A hoist's electrical units need a carrier inside its end cover. y is height from the hoist's middle, z the distance out from the side plate.

The plate has M5 threads at y -85, 15 and 85, in a row 22 mm behind the hoist's centre plane. The cover leaves 277 mm of depth and y ±134 at its far end.

Behind the centre plane: servo driver, 170 x 160 x 80, 1.9 kg, M4 at y ±92, z 105 and 225. In front, with (y,z):
- power supply, 0.34 kg, M3 threads in its base at (68±38.5, 180±52.5)
- mains filter, M4 at (38, 52±32)
- contactor, M4 at (92, 66±30)
- control board, on M3 standoffs at (-38±45, 170±70)
- earth screw, M4 at (5,46)

The hoist swings with a crane's arm and gets knocked. The carrier is also the earth for everything on it. 150 a year.

One upright sheet on the centre plane carries units on both faces, so the wiring stays short and the 2.7 kg or so bends the sheet edgewise, where it is stiffest.

It is 3 mm S355, zinc-plated, which conducts to earth. It is laser-cut and bent once. The web is 240 mm high and reaches 255 mm out, so 22 mm remain to the end of the cover. A 32 mm foot, bent at 90° with a 5 mm inside radius, takes three M5 screws. Foot and root are 200 mm wide.

The M4 holes are tapped straight into the sheet, about four threads each, so no nuts are needed behind a unit that is already fitted. The power supply is screwed from the driver's side. Its holes are countersunk, as the driver lies over some of the heads. The standoffs are pressed into 4.2 mm holes.

The part in OpenSCAD (millimetres):

```openscad
// Tray. The web lies on z = 0 and runs from its foot toward -x.
// The brief's z, out from the side plate, is -x here; +z points behind the hoist's centre plane, and y is the same.

$fn = 96;
eps = 0.01;

TRAY_T = 3;
TRAY_H = 240;
TRAY_L = 255;
TRAY_FOOT = 32;
TRAY_R = 5;
TRAY_NECK = [200, 24];
FOOT_SCREW = 22;
TRAY_SCREWS = [for (y = [-85, 15, 85]) [FOOT_SCREW, y]];
DRIVER_AT = [0, 165];
DRIVER_FEET = [for (u = [-92, 92], v = [-60, 60]) [u, v]];
SUPPLY_AT = [68, 180];
SUPPLY_FEET = [for (u = [-38.5, 38.5], v = [-52.5, 52.5]) [u, v]];
FILTER_AT = [38, 52];
FILTER_FEET = [[0, -32], [0, 32]];
CONTACTOR_AT = [92, 66];
CONTACTOR_FEET = [[0, -30], [0, 30]];
BOARD_AT = [-38, 170];
BOARD_FEET = [for (u = [-45, 45], v = [-70, 70]) [u, v]];
TRAY_EARTH = [5, 46];

function polar(r, angle) = [r * cos(angle), r * sin(angle)];

function on(centre, spots) = [for (s = spots) centre + s];

// A hole down from the origin.
module bore(d, deep) {
    translate([0, 0, -deep - eps])
        cylinder(d = d, h = deep + 2 * eps);
}

// A 90 degree countersunk hole down from the origin.
module countersunk_bore(d, head_d, deep) {
    sink = (head_d - d) / 2;
    bore(d, deep);
    translate([0, 0, -sink])
        cylinder(r1 = d / 2, r2 = head_d / 2 + eps, h = sink + eps);
}

// The edge of a strip with one square bend: the outer faces meet at the origin, one leg lies along -x and the other is bent up.
module bent_strip(first, second, thick, radius) {
    outer = radius + thick;
    centre = [-outer, outer];
    step = 90 / 24;
    polygon(concat(
        [[-first, 0]],
        [for (i = [0:24]) centre + polar(outer, -90 + i * step)],
        [[0, second], [-thick, second]],
        [for (i = [0:24]) centre + polar(radius, -i * step)],
        [[-first, thick]]
    ));
}

TRAY_HOLES = [
    [4.2, on(BOARD_AT, BOARD_FEET)],
    [4, concat(on(DRIVER_AT, DRIVER_FEET), on(FILTER_AT, FILTER_FEET), on(CONTACTOR_AT, CONTACTOR_FEET), [TRAY_EARTH])]
];

module tray() {
    difference() {
        rotate([90, 0, 0])
            linear_extrude(height = TRAY_H, center = true)
                bent_strip(TRAY_L, TRAY_FOOT, TRAY_T, TRAY_R);

        for (m = [0, 1])
            mirror([0, m, 0])
                translate([-TRAY_NECK[1], TRAY_NECK[0] / 2, -eps])
                    cube([TRAY_NECK[1] + eps, (TRAY_H - TRAY_NECK[0]) / 2 + eps, TRAY_FOOT + 2 * eps]);

        for (holes = TRAY_HOLES, p = holes[1])
            translate([-p[1], p[0], TRAY_T])
                bore(holes[0], TRAY_T);

        for (p = on(SUPPLY_AT, SUPPLY_FEET))
            translate([-p[1], p[0], TRAY_T])
                countersunk_bore(3.4, 6.8, TRAY_T);

        for (p = TRAY_SCREWS)
            translate([0, p[1], p[0]])
                rotate([0, 90, 0])
                    bore(5.5, TRAY_T);
    }
}

tray();
```
